Design the wheel body that joins a soft tyre to the driven axle of a 2.9 kg cleaning robot.

- Distances run along the axle from the gear case's flat side, which the wheel turns beside.
- The steel axle ends in a knurl, 4.57 mm over its crests, from 5.0 to 15.5 mm.
- A boss on the case, 11.6 mm across, stands out to 4.2 mm round the axle.
- The case's flat side is 42 mm across round the axle, and two screw lugs on its edge reach 25 mm from the axle; only toward the arm's pivot does it run on past the tyre. On that side a gear pin's seat, 5 mm across and centred 22.4 mm from the axle, stands out to 2.2 mm.
- The tyre runs from 1.5 to 19.5 mm. Its bore is 60.2 mm. Six inward keys, 60 degrees apart, are 4 mm wide, 6 mm long and 1.7 mm high, centred at 10.5 mm.
- The wheel slot is free from 1.0 to 20.6 mm.
- Loads: 14 N on the tyre, 0.55 N·m at motor stall.
- Hair and dust are everywhere.
- 100,000 pieces a year are needed.

A moulded ABS cup does the job: a closed face away from the gear case, and a rim that reaches back over the case's boss. Toward the arm's pivot, hair then has to pass a 1.5 mm gap. Elsewhere the case ends about 7 mm inside the rim, or 3 mm at its two screw lugs, so hair can get into the cup and wind round the 0.9 mm of bare axle between the two bosses. The user has to pick it out through that open ring.

The rim is about 2 mm thick and 60.2 mm across. Six slots take the tyre's keys. They are open toward the gear case, so the tyre slides on from that side. Six ribs, 1.3 mm thick, stand between the slots and tie the rim to the central boss.

The knurl needs a firm grip along 10 mm. A moulded hole must taper; at 1 degree it would change by 0.35 mm over that depth, far more than the 0.07 mm of interference. So the hole is cored undersize and drilled to 4.5 mm, 10.8 mm deep. It stays blind, which keeps the outer face closed.

The part in OpenSCAD (millimetres):

```openscad
// Wheel hub. z = 0 is the gear case's flat side, and the brief's distances run from it toward -z.

$fn = 180;
eps = 0.01;

DRAFT = 0.6;
TYRE_W = 18;
TYRE_Z = -10.5;
HUB_R = 30.1;
AXLE_WHEEL_D = 4.57;
AXLE_Z = [-15.5, -5, 2.2, 7.3, 12];
// the tyre is glued on, with keys in slots of the rim
HUB_BORE = 4.5;
HUB_DEPTH = 10.8;
TYRE_KEY = [4, 6];
TYRE_KEYS = 6;

face = TYRE_Z - TYRE_W / 2;
back = TYRE_Z + TYRE_W / 2;
mouth = AXLE_Z[1] - 0.1;

// The corner between the floor and the rim's leaning inner wall
floor_z = face + 2.3;
corner_x = HUB_R - 2.1;
corner_r = 1;
wall_lean = atan(0.3 / (back - floor_z));
corner_c = [corner_x + corner_r * (tan(wall_lean) - 1 / cos(wall_lean)), floor_z + corner_r];
corner_steps = 24;

// A w by l block, centred on the z axis, whose walls lean in by the draft on the way up.
module drafted_block(w, l, h, draft = DRAFT) {
    lean = 2 * h * tan(draft);
    linear_extrude(height = h, scale = [(w - lean) / w, (l - lean) / l])
        square([w, l], center = true);
}

module rim_and_floor() {
    rotate_extrude()
        polygon(concat(
            [
                [0, face + 0.4],
                [HUB_R - 5, face + 0.4],
                [HUB_R - 4, face],
                [HUB_R - 0.1, face],
                [HUB_R, TYRE_Z],
                [HUB_R - 0.1, back],
                [HUB_R - 1.8, back]
            ],
            [for (i = [0 : corner_steps])
                let (a = -wall_lean - (90 - wall_lean) * i / corner_steps)
                corner_c + corner_r * [cos(a), sin(a)]],
            [[0, floor_z]]
        ));
}

module boss() {
    r = (AXLE_WHEEL_D + 4.6) / 2;
    h = mouth - (face + 2);
    translate([0, 0, face + 2])
        cylinder(h = h, r1 = r, r2 = r - h * tan(DRAFT));
}

module ribs() {
    x0 = 3.5;
    x1 = HUB_R - 1.2;
    for (k = [0 : 5])
        rotate([0, 0, 60 * k])
            translate([(x0 + x1) / 2, 0, face + 2])
                drafted_block(x1 - x0, 1.3, 8);
}

module key_slots() {
    start = TYRE_Z - TYRE_KEY[1] / 2;
    for (k = [0 : TYRE_KEYS - 1])
        rotate([0, 0, 360 * (k + 0.5) / TYRE_KEYS])
            translate([HUB_R, 0, start])
                drafted_block(4.6, TYRE_KEY[0] + 0.05, back - start + eps, -DRAFT);
}

module bore() {
    rotate_extrude()
        polygon([
            [0, mouth + eps],
            [0, mouth - HUB_DEPTH - 0.3 * HUB_BORE],
            [HUB_BORE / 2, mouth - HUB_DEPTH],
            [HUB_BORE / 2, mouth + eps]
        ]);
}

difference() {
    union() {
        rim_and_floor();
        boss();
        ribs();
    }
    key_slots();
    bore();
}
```
